Design the panel that holds the operator's controls on a machine's right-hand console: one emergency stop and four push buttons, all standard 22 mm devices. The stop's head is 52 mm across and the buttons' heads 29. Their barrels and nuts (26 mm across flats) hang below.

The console's top has an opening 60 mm wide and 280 long. From its middle, M4 threads are at x ±30 and y 0 and ±155. The middle pair sits on small ears that reach 5 mm into the opening. The stop goes at the far end, away from the buttons, and will be struck hard. Hands with glue and solvent on them touch the panel all day. 120 a year.

Solvent wipes would wear a painted face, so the plate is brushed 304 stainless sheet, 1.52 mm thick. It is flat, and one laser program cuts it complete.

At 77 × 330 mm it covers the opening and all six screws, which pass through 4.5 mm holes. The devices get the standard 22.3 mm holes, in one row at x −12.

The four buttons stand 56 mm apart, which leaves 27 mm between their heads. The stop follows 72 mm beyond the last one, with more than 31 mm between the heads, so a hand that strikes it is less likely to press a button.

The stop's head reaches 8 mm past the opening's edge. Part of a blow therefore goes straight into the console, and the thin plate does not have to carry all of it.

The model, in CadQuery:

```python
"""Button plate."""

import cadquery as cq

SHEET = 1.52
CLEAR = {3: 3.4, 4: 4.5, 5: 5.5, 6: 6.6, 12: 13.5}
PANEL_HOLE = 22.3
FASCIA_W, FASCIA_L, FASCIA_HOLES = 77, 330, (60, 310)
BUTTON_X, STOP_Y, BUTTON_Y = -12, 118, (-122, -66, -10, 46)


def about(size, middle=0):
    return middle - size / 2, middle + size / 2


FASCIA_SCREWS = [(x, y) for x in about(FASCIA_HOLES[0]) for y in (0, *about(FASCIA_HOLES[1]))]
operators = (STOP_Y, *BUTTON_Y)

plate = (
    cq.Workplane("XY")
    .rect(FASCIA_W, FASCIA_L)
    .extrude(SHEET)
    .edges("|Z")
    .fillet(4)
)
plate = (
    plate.faces(">Z")
    .workplane(origin=(0, 0, SHEET))
    .pushPoints(FASCIA_SCREWS)
    .hole(CLEAR[4])
)
plate = (
    plate.faces(">Z")
    .workplane(origin=(0, 0, SHEET))
    .pushPoints([(BUTTON_X, y) for y in operators])
    .hole(PANEL_HOLE)
)

result = plate
```
